- This case forms the second segment of a robot hand's thumb, with a motor drive at each end.
- Both joint axes lie along X, at z = 0 and z = 36 mm. The pad side is −Y.
- Skirts of the two drives: 16.67 mm across, from 7.2 to 13.2 mm from their own axes. Both keys, 6.9 wide and 1.9 long, face −Y.
- The motors are 14.97 mm across. Their boards end 17 mm from each axis, and the 2 mm between them must be vented.
- Each drive's neck is 13.2 mm square where it meets this part, with its corners trimmed to 17.8 mm across.
- Two flat cables, 4.2 × 0.15 mm, come along the back from both ends, and enter 17.45 mm from each axis.
- Forks turn round each axis at 6.9 mm radius.
- Worst load: 12 N on the thumb's pad, 20 mm beyond the outer axis.
- One per hand, 300 a year; indoor air.

The load is small for a tube of this size: 12 N × 48.8 mm gives 0.59 N m at the inner end. The motors and skirts set the bores, and the part is turned from 303 stainless bar.

It is 18.6 mm across and 21.6 long, and clears the forks by 0.3 mm. The motors' bore is 15 mm, with 1.8 mm of wall. Each end is counterbored to 16.7 mm, 6.2 deep, which leaves 0.95 mm round the bonded skirt. Chamfers 0.5 across and 1.2 along bring the rims down to 17.6 mm, just inside the necks' corners, which are 17.8 mm across.

Both cables lie on the back, so one channel, 4.6 wide and 0.3 deep, runs from end to end. Their entries are 1.1 mm apart and each slot is 1.2 mm high, so they merge into one opening of 2.3 mm. Both key notches are cut on the pad side.

Three 1 mm vents and a 3.4 × 2.6 mm window sit over the gap between the boards. Shallow stepped seam lines are cut outside.

The model, in FreeCAD:

```python
"""Thumb barrel. Here the outer joint's axis lies at z = 0 and the inner one's at z = -36; add 36 for the brief's z."""

import math
import FreeCAD as App
import Part
from FreeCAD import Vector

THUMB_SECOND = 36
LEAD, THIN_LEAD, EDGE = 0.3, 0.17, 0.1  # lead-in chamfers; what one of 30 degrees takes from a thin wall; broken edges
OUTSIDE, SKIRT, BORE, BEVEL = 18.6, 16.7, 15, (0.5, 1.2)  # barrel, the housing's skirt in it, stator, and the barrel's chamfer, across and along
THUMB_STACK = 4.5
NECK = 7.2
LAP = 6  # the skirt round the stator is bonded this far into the barrel: under 2 MPa of shear at the drive's peak torque
RELIEF = 0.2  # the counterbore goes this much deeper than the skirt or plug in it
STATOR_AT = 7.9
END_TURNS = 1
PLATE_WEB = 1
PLATE_RIM = 1.8
DRIVER_T = 0.8
SENSOR_SOCKET = (3.8, 2.4, 0.9)
NOTCH_W, NOTCH_DEEP = 7, 2
CHANNEL_W, CHANNEL_DEEP, CHANNEL_DIP, SLOT_W = 4.6, 0.3, 2.6, 1.2  # the wide strip dips through a notch in the rim, so that a forced joint stops on metal
SEAM_W, SEAM_DEEP, SEAM = 0.4, 0.1, 4.8  # the barrels' fine stepped lines, as turned and engraved grooves
WINDOW = (3.4, 2.6)
THUMB_WINDOW_ANGLE = 45
THUMB_PORT_ANGLES, THUMB_PORT_D = (135, 225, 315), 1  # the thumb's barrels step their seams at the same angles

ORIGIN, Z = Vector(0, 0, 0), Vector(0, 0, 1)
R = OUTSIDE / 2
LENGTH = THUMB_SECOND - NECK  # from the outer joint's axis to the barrel's far end
SEAMS = (NECK + SEAM, LENGTH - SEAM)
WINDOW_Z = -(LENGTH + NECK) / 2  # window and ports lie over the gap between the two boards


def outline(points):
    """A closed polygon."""
    return Part.Face(Part.makePolygon([*points, points[0]]))


def turned(profile):
    """A body of revolution about Z, from its (radius, height) corners."""
    return outline([Vector(r, 0, z) for r, z in profile]).revolve(ORIGIN, Z, 360)


def rounded(width, height, radius, x, z):
    """A rectangle with round corners that faces +X, its width along Y."""
    y, h = width / 2 - radius, height / 2 - radius
    corners = []
    for cy, cz, start in ((y, h, 0), (-y, h, 90), (-y, -h, 180), (y, -h, 270)):
        angles = [math.radians(start + turn) for turn in (0, 45, 90)]
        corners.append([Vector(x, cy + radius * math.cos(a), z + cz + radius * math.sin(a)) for a in angles])
    edges = []
    for corner, following in zip(corners, corners[1:] + corners[:1]):
        edges.append(Part.Arc(*corner).toShape())
        if corner[2].distanceToPoint(following[0]) > 1e-6:
            edges.append(Part.LineSegment(corner[2], following[0]).toShape())
    return Part.Face(Part.Wire(edges))


def mirrored(points):
    return [*points, *[(-x, y) for x, y in reversed(points)]]


def motor_end(stack):
    """From the joint's axis to the end of the windings."""
    return STATOR_AT + stack + END_TURNS


def drive_end(stack):
    """From the joint's axis to the back of the driver board."""
    return motor_end(stack) + PLATE_WEB + PLATE_RIM + DRIVER_T


def slot_at(stack):
    """From the joint's axis to the mouth of the sensor's socket, and so to the barrel's slot."""
    return drive_end(stack) + SENSOR_SOCKET[2] / 2


def barrel_outside():
    """(radius, z) corners, downward."""
    across, along = BEVEL
    w, deep = SEAM_W, SEAM_DEEP
    seams = [p for z in SEAMS for p in ((R, w / 2 - z), (R - deep, w / 2 - z), (R - deep, -w / 2 - z), (R, -w / 2 - z))]
    return [(R - across, -NECK), (R, -NECK - along), *seams, (R, along - LENGTH), (R - across, -LENGTH)]


def mouth(lap):
    """The counterbore for a skirt or plug, as (radius, depth); a cone leads on into the stator's bore."""
    r = SKIRT / 2
    return [(r + THIN_LEAD, 0), (r, LEAD), (r, lap + RELIEF), (BORE / 2, lap + RELIEF + 2 * LEAD)]


def barrel_inside():
    return [(r, -NECK - depth) for r, depth in mouth(LAP)] + [(r, depth - LENGTH) for r, depth in mouth(LAP)[::-1]]


def flank(x):
    """A notch's side through a barrel's wall, from outside in; its inner edge is broken to clear the cutter's round on what enters."""
    y = math.sqrt((SKIRT / 2) ** 2 - x ** 2)
    return [(x, OUTSIDE), (x, y + 2 * EDGE), (x + 4 * EDGE, y - 5 * EDGE)]


def rim_notches():
    """For the key on the palm side, and for the wide strip behind: outline (x, y) and depth."""
    key = [(x, -y) for x, y in flank(NOTCH_W / 2)]
    return [(mirrored([*key, (key[-1][0], 0)]), NOTCH_DEEP), (mirrored([(CHANNEL_W / 2, OUTSIDE), (CHANNEL_W / 2, 0)]), CHANNEL_DIP)]


def drive_cuts(stack):
    """What a drive needs of its barrel: the rim's notches, and the wide strip's slot."""
    cuts = []
    for corners, depth in rim_notches():
        face = outline([Vector(x, y, -NECK - depth) for x, y in corners])
        cuts.append(face.extrude(Vector(0, 0, 2 * depth)))
    floor = R - CHANNEL_DEEP
    slot = rounded(CHANNEL_W, SLOT_W, SLOT_W / 2, floor, -slot_at(stack))
    slot = slot.extrude(Vector(BORE / 2 - 1 - floor, 0, 0))
    cuts.append(slot.rotated(ORIGIN, Z, 90))
    return cuts


def seam_step(angle, seam, to, width):
    """Three fine lines that leave a seam and come back to it."""
    middle, length = -(seam + to) / 2, abs(to - seam)
    outer_w, outer_l = width + 2 * SEAM_DEEP, length + 2 * SEAM_DEEP
    inner_w, inner_l = width - 2 * SEAM_DEEP, length - 2 * SEAM_DEEP
    outer = Part.makeBox(OUTSIDE, outer_w, outer_l, Vector(0, -outer_w / 2, middle - outer_l / 2))
    inner = Part.makeBox(OUTSIDE + 2, inner_w, inner_l, Vector(-1, -inner_w / 2, middle - inner_l / 2))
    lines = outer.cut(inner).rotated(ORIGIN, Z, angle)
    return lines.cut(Part.makeCylinder(R - SEAM_DEEP, 2 * length, Vector(0, 0, middle - length)))


def sleeve():
    part = turned(barrel_outside() + barrel_inside()[::-1])

    # the wide strip's channel runs from rim to rim
    part = part.cut(Part.makeBox(CHANNEL_W, 1, LENGTH - NECK, Vector(-CHANNEL_W / 2, R - CHANNEL_DEEP, -LENGTH)))
    inner = App.Placement(Vector(0, 0, -THUMB_SECOND), App.Rotation(Vector(0, 1, 0), 180))
    for frame in (App.Placement(), inner):
        for tool in drive_cuts(THUMB_STACK):
            part = part.cut(tool.transformed(frame.toMatrix()))

    for angle in THUMB_PORT_ANGLES:
        for seam, by in zip(SEAMS, (2.5, -2.5)):
            part = part.cut(seam_step(angle, seam, seam + by, 4))

    window = rounded(*WINDOW, 0.6, 0, WINDOW_Z).extrude(Vector(R + 1, 0, 0))
    part = part.cut(window.rotated(ORIGIN, Z, THUMB_WINDOW_ANGLE))
    for angle in THUMB_PORT_ANGLES:
        a = math.radians(angle)
        part = part.cut(Part.makeCylinder(THUMB_PORT_D / 2, R + 1, Vector(0, 0, WINDOW_Z), Vector(math.cos(a), math.sin(a), 0)))
    return part.removeSplitter()


result = sleeve()
Part.show(result)
```
